The lower arm links a robot's shoulder to its elbow, 1,280 mm above; take the shoulder axis in the machine's middle plane as datum, with x forward, y left and z up the arm. It bolts to the shoulder reducer's output (300 mm across, sixteen M16 on 250) at y −92 and to the elbow reducer's (226 mm, sixteen M12 on 200) at y −232, and a balancer's rod eye, 58 mm in radius, pulls with 36 kN on a pin at x −214, z −84, centred at y −194 with 70 mm between the supports, swinging about 190° around it. A 32 mm cable trunk must pass from shoulder to elbow, protected from sheet edges. The arm turns from 65° back to 85° forward of upright; just past that it must meet rubber dampers on the frame, 218 mm from the shoulder axis at y −108, and it carries two more, 201 mm below the elbow axis at y −202, that stop the elbow. With the loaded gripper held out level, links and load turn it with 13,200 N m at the shoulder and 5,270 N m at the elbow; 300 are made a year.

A long link under bending should be a closed hollow section, and the cable trunk needs a way through it anyway. One long core does both. I choose ductile iron, sand-cast, with a nominal wall of 10 mm, thicker at the two hubs.

The reducer faces lie 140 mm apart across the arm, so the body leans outward from shoulder to elbow. Each hub opens to the outside in a wide pocket. The reducer screws go in from there, through 26 mm of iron at the shoulder and 18 mm at the elbow, and the trunk enters and leaves by the same pockets.

Two ears, 24 mm thick, hold the balancer's pin on both sides of the eye. Each takes half the pull: in the inner one the 40 mm pin bears on a length of 13 mm, which gives 18,000 / 520 = 35 MPa. The pin is stepped, 54 mm in the outer ear, so it goes in from outside. A relief in the hub keeps 5 mm from the eye's head as the rod swings.

The arm has no hole for a lock screw. At x −34, z 186, just above the hub, a screw would stand 189 mm from the axis and meet the shoulder reducer's case, 395 mm across, where the frame has no iron for a thread. So for work on the shoulder drive, the arm is propped and tied so that it can turn neither way.

The model, in CadQuery:

```python
"""Lower arm."""

import math
import cadquery as cq

ARM_LENGTH = 1280
STOCK = 3  # on every machined face of a casting
DRAFT = math.tan(math.radians(1.1))
POINT = math.tan(math.radians(20))  # drill point of 140 degrees
PITCH = {3: 0.5, 4: 0.7, 5: 0.8, 6: 1, 8: 1.25, 10: 1.5, 12: 1.75, 16: 2, 20: 2.5, 24: 3}
CLEAR = {3: 3.4, 4: 4.5, 5: 5.5, 6: 6.6, 8: 9, 10: 11, 12: 13.5, 16: 17.5}
HEAD = {3: (5.5, 2.5), 4: (7, 3), 5: (8.5, 4), 6: (10, 5), 8: (13, 6), 10: (16, 8), 12: (18, 10), 16: (24, 14)}  # ISO 4762: head, key
PX = (1, 0, 0)
PY = (0, 1, 0)
NY = (0, -1, 0)
PZ = (0, 0, 1)


class Reducer:
    """A two-stage cycloidal reducer: z = 0 is the seat of its case, the output looks to +z."""

    def __init__(self, face, output, output_ring):
        self.face = face
        self.output = output
        self.output_ring = output_ring  # circle, count, screw


SHOULDER_REDUCER = Reducer(70, 300, (250, 16, 16))
ELBOW_REDUCER = Reducer(57, 226, (200, 16, 12))
CLAMP_PITCH = 52
EYE_BEARING = (40, 80, 23)  # 22208
EYE_SEAL = (50, 68, 8)
SHOULDER_SEAT_Y = -22
SHOULDER_DAMPER_Y = -108
TRUNNION = (-349, -194, 638)
CRANK_X, CRANK_Z = -214, -84  # on the lower arm
EYE_R = 58
EYE_SHANK = 96
HUB_R, POCKET_R, HUB_FLOOR = 188, 166, -121
TOP_R, TOP_POCKET_R, TOP_FLOOR = 150, 128, -264
HUB_Y = SHOULDER_SEAT_Y - SHOULDER_REDUCER.face
ARM_PARTING, ARM_WALL = -240, 10
ARM_OUTLINE = [(0, 0, HUB_R), (-184, 280, 402), (0, ARM_LENGTH, TOP_R), (-496, 355, -400)]  # x, z, radius
ARM_ROWS = [(-220, -180, -262, -130, 150), (0, -180, -308, -100, 150), (150, -180, -354, -45, 160), (300, -180, -378, 5, 168), (600, -181, -380, 5, 150),
            (900, -198, -380, -5, 128), (1090, -228, -378, -45, 122), (1280, -229, -338, -120, 135), (1460, -229, -284, -150, 150)]
EAR_R, EAR_GAP, EAR_T, EAR_RIM, EAR_POCKET = 56, 70, 26, 9, 4
EAR_RELIEF, PIN_STEP, PIN_HEAD = 2, 54, 84  # the eye lies between the pin's step and a milled boss, clear of the cast ears
EYE_ROOM, EYE_ROOM_END, EYE_SWING = 5, 25, (-57, 101)  # the hub's relief clears the eye's head and taper, up to these angles of the rod, where the shoulder dampers are squeezed by half
ARM_LUGS = [(36, 553, 2), (105, 758, 1), (62, 1024, 2)]  # x, z, holes
LUG_Y = -396
ARM_SLOTS = [(30, 262), (114, 236), (14, 1036), (108, 1052)]
ELBOW_SEAT_Y = -175
TOP_HUB_Y = ELBOW_SEAT_Y - ELBOW_REDUCER.face
ELBOW_DAMPER_R, ELBOW_DAMPER_Y = 201, -202


def plane(at, out):
    """The face through at that looks toward out; its x is the product's x, or y if it looks along x."""
    out = cq.Vector(out).normalized()
    along = cq.Vector(PY) if abs(out.x) > 0.7 else cq.Vector(PX)
    return cq.Plane(at, along - out * along.dot(out), out)


def level(axis, height):
    """The workplane across an axis at this height."""
    return cq.Workplane({"X": "YZ", "Y": "XZ", "Z": "XY"}[axis], origin=tuple(height if a == axis else 0 for a in "XYZ"))


def polar(radius, angle):
    return radius * math.cos(math.radians(angle)), radius * math.sin(math.radians(angle))


def ring(at, out, circle, angles):
    """Points on a bolt circle: at these angles, or so many evenly, straddling the centre lines."""
    angles = [(k + 0.5) * 360 / angles for k in range(angles)] if isinstance(angles, int) else angles
    return [plane(at, out).toWorldCoords(polar(circle / 2, a)) for a in angles]


def shifted(points, way, by):
    return [cq.Vector(p) + cq.Vector(way) * by for p in points]


def oblong(u0, u1, v0, v1, r):
    """The corner circles of a rounded rectangle or a slot."""
    return list(dict.fromkeys([(u0 + r, v0 + r, r), (u1 - r, v0 + r, r), (u1 - r, v1 - r, r), (u0 + r, v1 - r, r)]))


def on_circle(circle, angle):
    u, v, r = circle
    x, y = polar(r, angle)
    return u + x, v + y


def outline(sheet, circles, grow=0.0):
    """The wire of a band that runs anticlockwise round circles (u, v, r); a negative radius is a hollow bend."""
    circles = [(u, v, r + grow) for u, v, r in circles]
    if len(circles) == 1:
        u, v, r = circles[0]
        return sheet.moveTo(u, v).circle(r).val()
    pairs = list(zip(circles, circles[1:] + circles[:1]))
    normals = [math.degrees(math.atan2(b[1] - a[1], b[0] - a[0]) - math.acos((a[2] - b[2]) / math.hypot(b[0] - a[0], b[1] - a[1])))
               for a, b in pairs]
    band = sheet.moveTo(*on_circle(circles[0], normals[-1]))
    for k, (a, b) in enumerate(pairs):
        start, end = normals[k - 1], normals[k]
        sweep = (end - start) % 360 if a[2] > 0 else -((start - end) % 360)
        band = band.threePointArc(on_circle(a, start + sweep / 2), on_circle(a, start + sweep)).lineTo(*on_circle(b, end))
    return band.close().val()


def lofted(axis, sections, ruled=True):
    """A solid through sections (height, circles, grow)."""
    wires = [outline(level(axis, height), circles, grow) for height, circles, grow in sections]
    return cq.Workplane(obj=cq.Solid.makeLoft(wires, ruled))


def boss(axis, circles, *heights, edge=0, draft=DRAFT, grow=0.0):
    """A drafted body from its root to its top, or from end through parting to end, with its free edges rounded."""
    root = heights[len(heights) - 2]
    body = lofted(axis, [(h, circles, grow - draft * abs(h - root)) for h in heights])
    if edge:
        base = level(axis, root).plane
        body = body.faces("|" + axis).filter(lambda f: abs(base.toLocalCoords(f.Center()).z) > 0.01).edges().fillet(edge)
    return body


def spun(profile):
    """A body of revolution about z from corners (r, z)."""
    return cq.Workplane("XZ").polyline(profile).close().revolve(360, (0, 0, 0), (0, 1, 0))


def faired(rows, count):
    """Rows at even steps, on curves through the given ones that never overshoot."""
    rates = [[(v - u) / (b[0] - a[0]) for u, v in zip(a, b)] for a, b in zip(rows, rows[1:])]
    slopes = [rates[0], *([2 * p * q / (p + q) if p * q > 0 else 0 for p, q in zip(a, b)] for a, b in zip(rates, rates[1:])), rates[-1]]
    even = []
    for i in range(count):
        s = rows[0][0] + (rows[-1][0] - rows[0][0]) * i / (count - 1)
        k = max(j for j in range(len(rows) - 1) if rows[j][0] <= s)
        h = rows[k + 1][0] - rows[k][0]
        t = (s - rows[k][0]) / h
        even.append([(1 + 2 * t) * (1 - t) ** 2 * a + t * (1 - t) ** 2 * h * p + t * t * (3 - 2 * t) * b + t * t * (t - 1) * h * q
                     for a, b, p, q in zip(rows[k], rows[k + 1], slopes[k], slopes[k + 1])])
    return even


class Holes:
    """Holes whose mouths, or screw seats, lie at these points of a face that looks toward out."""

    def __init__(self, name, at, out, d, depth, pitch=0, reamed=False, sink=(0, 0)):
        self.name = name
        self.at = at
        self.out = out
        self.d = d
        self.depth = depth
        self.pitch = pitch  # tapped
        self.reamed = reamed
        self.sink = sink  # counterbore or spot face: diameter, height above the mouth

    @property
    def drill(self):
        """Diameter and full depth of the drilled hole."""
        if self.pitch:
            return round((self.d - self.pitch) * 10 + 0.01) / 10, self.depth + 2.5 * self.pitch
        return (self.d - 0.3, self.depth + 0.5) if self.reamed else (self.d, self.depth)

    def cutter(self):
        (core, deep), (wide, high) = self.drill, self.sink
        profile = [(0, -deep - POINT * core / 2), (core / 2, -deep), (core / 2, -self.depth), (self.d / 2, -self.depth), (self.d / 2, 0)]
        profile += [(wide / 2, 0), (wide / 2, high), (0, high)] if wide else [(0, 0)]
        return spun(list(dict.fromkeys(profile)))


class Seat:
    """A milled bore, or with no depth a round face; it clears all metal up to above."""

    def __init__(self, name, at, out, d, depth=0, lead=0, above=STOCK + 2):
        self.name = name
        self.at = at
        self.out = out
        self.d = d
        self.depth = depth
        self.lead = lead
        self.above = above

    def cutter(self):
        r = self.d / 2
        mouth = [(r, -self.lead), (r + self.lead, 0), (r, 0)] if self.lead else []
        return spun([(0, -self.depth), (r, -self.depth), *mouth, (r, self.above), (0, self.above)])


def tapped(name, at, out, size, depth):
    return Holes(name, at, out, size, depth, PITCH[size])


def cleared(name, at, out, size, wall, sunk=0):
    """Clearance holes through a wall, counterbored or spot-faced by sunk."""
    return Holes(name, at, out, CLEAR[size], wall + 1, sink=(HEAD[size][0] + 2, sunk) if sunk else (0, 0))


def under(holes, wall, size, depth):
    """The tapped holes that lie under clearance holes."""
    return tapped(holes.name, shifted(holes.at, holes.out, -wall), holes.out, size, depth)


def dowelled(at, out, d=10):
    """The two reamed holes of dowels that stand across a joint: in the face that looks toward out, and in its mate."""
    return [Holes("dowel holes", at, way, d, d + 2.5, reamed=True) for way in (out, tuple(-v for v in out))]


def witness(at, out):
    """One of the two marks that stand in line when their axis is at zero"""
    return Holes("witness mark", [at], out, 4, 4)


def machine(piece, features):
    """Cuts the features from the piece."""
    tools = []
    for feature in features:
        cutter = feature.cutter().val()
        tools += [cutter.moved(plane(at, feature.out).location) for at in feature.at]
    return piece.cut(cq.Workplane().newObject(tools))


EAR = [(CRANK_X, CRANK_Z, EAR_R), (-110, -120, 20), (-150, 50, 20)]
EAR_OUT, SPACER_FACE = TRUNNION[1] - EAR_GAP / 2 - EAR_T, TRUNNION[1] + EAR_GAP / 2
HUB_SCREWS = cleared("hub screws", ring((0, HUB_Y - 26, 0), NY, *SHOULDER_REDUCER.output_ring[:2]), NY, 16, 26 + 6, sunk=5)
TOP_SCREWS = cleared("elbow screws", ring((0, TOP_HUB_Y - 18, ARM_LENGTH), NY, *ELBOW_REDUCER.output_ring[:2]), NY, 12, 18 + 4, sunk=16)
HUB_DOWEL = dowelled([(SHOULDER_REDUCER.output_ring[0] / 2, HUB_Y, 0)], PY)
TOP_DOWEL = dowelled([(ELBOW_REDUCER.output_ring[0] / 2, TOP_HUB_Y, ARM_LENGTH)], PY)
LOBES = [90, 210, 330]
LOBE_SCREWS = cleared("cover screws", ring((0, TOP_FLOOR + 2 - 5, ARM_LENGTH), NY, 150, LOBES), NY, 6, 5)
PIN_SCREW = cleared("pin screw", [(CRANK_X, EAR_OUT + 7, CRANK_Z - 35)], NY, 6, 3, sunk=7)
ELBOW_DAMPERS = [tapped("damper stud", [(s * 27, ELBOW_DAMPER_Y, ARM_LENGTH - ELBOW_DAMPER_R)], (s, 0, 0), 8, 20) for s in (1, -1)]
ARM_CLAMP = plane((40, ARM_ROWS[1][1] - ARM_WALL, 280), NY)
ARM_CLAMP_SCREWS = cleared("clamp screws", [ARM_CLAMP.toWorldCoords((s * CLAMP_PITCH / 2, 0, -ARM_WALL)) for s in (1, -1)], PY, 6, ARM_WALL)
ARM_EARTH = tapped("earth stud", [(0, HUB_FLOOR, 60)], NY, 6, 12)
ARM_MARKS = [witness((0, SHOULDER_DAMPER_Y + 6, 239), PZ), witness((0, ELBOW_DAMPER_Y + 21, ARM_LENGTH - ELBOW_DAMPER_R + 14), PY)]
ARM_CUTS = [
    HUB_SCREWS, TOP_SCREWS, ARM_CLAMP_SCREWS, ARM_EARTH, *ARM_MARKS,
    Seat("shoulder pilot", [(0, HUB_Y + 5, 0)], PY, SHOULDER_REDUCER.output, 5, 1),
    Seat("elbow pilot", [(0, TOP_HUB_Y + 5, ARM_LENGTH)], PY, ELBOW_REDUCER.output, 5, 1),
    HUB_DOWEL[0], TOP_DOWEL[0],
    Seat("cover seat", [(0, TOP_FLOOR + 2, ARM_LENGTH)], NY, 177),
    under(LOBE_SCREWS, 5, 6, 14),
    Seat("pin head seat", [(CRANK_X, EAR_OUT, CRANK_Z)], NY, PIN_HEAD + 1, 10, above=20),
    Seat("outer pin bore", [(CRANK_X, EAR_OUT + 10, CRANK_Z)], NY, PIN_STEP, EAR_T - 10, 1, 1),
    Seat("spacer face", [(CRANK_X, SPACER_FACE, CRANK_Z)], NY, PIN_STEP - 1),
    Seat("inner pin bore", [(CRANK_X, SPACER_FACE, CRANK_Z)], NY, EYE_BEARING[0], EAR_T - 8, above=1),
    under(PIN_SCREW, 3, 6, 10), *ELBOW_DAMPERS,
    tapped("dress pack holes", [(x + 32 * k - 16 * (n - 1), LUG_Y, z) for x, z, n in ARM_LUGS for k in range(n)], NY, 10, 16),
]


def arm_envelope(wall):
    """The chamfered cross-section of the arm, lofted along it and run out past its outline."""
    def section(inner, outer, a, b):
        return [(-230, outer + 0.53 * (a + 230) + 22, 20), (a + 15, outer + 60, 60), (b - 18, outer + 60, 60), (270, outer + 0.62 * (270 - b) + 24, 20), (300, -120, 20), (-260, -120, 20)]
    return lofted("Z", [(z, section(*row), -wall) for z, *row in faired(ARM_ROWS, 25)], ruled=False)


def arm_back(wall):
    """All that lies behind the arm's inner face."""
    line = [(inner - wall, z) for z, inner, *_ in faired(ARM_ROWS, 25)]
    return (
        cq.Workplane("YZ")
        .spline(line)
        .lineTo(0, line[-1][1])
        .lineTo(0, line[0][1])
        .close()
        .extrude(400, both=True)
    )


def spacer_boss():
    return boss("Y", [(CRANK_X, CRANK_Z, EYE_SEAL[0] / 2)], SPACER_FACE + EAR_RELIEF + 1, SPACER_FACE - STOCK)


def arm_skin():
    thick = EAR_T - EAR_RELIEF
    skin = (
        boss("Y", ARM_OUTLINE, -400, ARM_PARTING, -160)
        .intersect(arm_envelope(0))
        .cut(arm_back(0))
        .union(boss("Y", [(0, 0, HUB_R - 2)], -200, HUB_Y + 5, edge=4))
        .union(boss("Y", [(0, ARM_LENGTH, TOP_R - 6)], ARM_PARTING, TOP_HUB_Y + 5))
    )
    for y in (EAR_OUT, SPACER_FACE + EAR_RELIEF):
        skin = skin.union(boss("Y", EAR, y, y + thick / 2, y + thick, edge=4))
    skin = (
        skin.union(spacer_boss())
        .union(boss("Y", oblong(-22, 22, 170, 240, 8), -190, SHOULDER_DAMPER_Y + 18, edge=4))  # meets the shoulder dampers
        .union(boss("Y", oblong(-27, 27, ARM_LENGTH - ELBOW_DAMPER_R - 22, ARM_LENGTH - ELBOW_DAMPER_R + 22, 4), ARM_PARTING, ELBOW_DAMPER_Y + 21, edge=2, draft=0))
    )
    for x, z, n in ARM_LUGS:
        skin = skin.union(boss("Y", oblong(x - 16 * n - 2, x + 16 * n + 2, z - 18, z + 18, 18), -368, LUG_Y, edge=3, draft=0.1))
    return skin


def arm_room():
    gap = (SPACER_FACE - EAR_GAP - EAR_RELIEF, SPACER_FACE + EAR_RELIEF)
    head = (CRANK_X, CRANK_Z, EYE_R + EYE_ROOM)
    low, high = ((CRANK_X + x, CRANK_Z + z, EYE_ROOM_END) for x, z in (polar(EYE_SHANK, a) for a in EYE_SWING))
    ear_pocket = (
        boss("Y", EAR, EAR_OUT - 5, EAR_OUT + EAR_POCKET, edge=2, grow=-EAR_RIM)
        .cut(boss("Y", ARM_OUTLINE, EAR_OUT + 10, EAR_OUT - 10, grow=2))
    )
    hollow = (
        boss("Y", ARM_OUTLINE, -400, ARM_PARTING, -160, grow=-ARM_WALL)
        .intersect(arm_envelope(ARM_WALL))
        .cut(arm_back(ARM_WALL))
    )
    for z, r in ((0, HUB_R), (ARM_LENGTH, TOP_R)):
        hollow = hollow.cut(boss("Y", [(0, z, r - 3)], -420, -150))
    room = (
        boss("Y", [(0, -5, POCKET_R)], -410, HUB_FLOOR, edge=12)
        .cut(boss("Y", [(CRANK_X, CRANK_Z, EYE_R + 24)], -100, -420))  # the wall bulges round the rod eye
        .union(boss("Y", [(0, ARM_LENGTH, TOP_POCKET_R + 1)], -410, TOP_FLOOR, edge=10))
        .union(hollow)
        .union(boss("Z", oblong(-60, 110, -315, -215, 40), 100, 230))
        .union(boss("Z", oblong(-50, 80, -345, -282, 30), ARM_LENGTH - 190, ARM_LENGTH - 80))
        .union(boss("Y", [low, head, high, head], *gap, draft=0))
        .cut(spacer_boss())
        .union(ear_pocket)
    )
    for x, z in ARM_SLOTS:  # for the harness straps, which are left out
        room = room.union(boss("Y", [(x - 4, z - 16, 13), (x + 4, z + 16, 13)] if z < 600 else [(x + 6, z - 18, 13), (x - 6, z + 18, 13)], -410, -345))
    return room


result = machine(arm_skin().cut(arm_room()), ARM_CUTS)
```
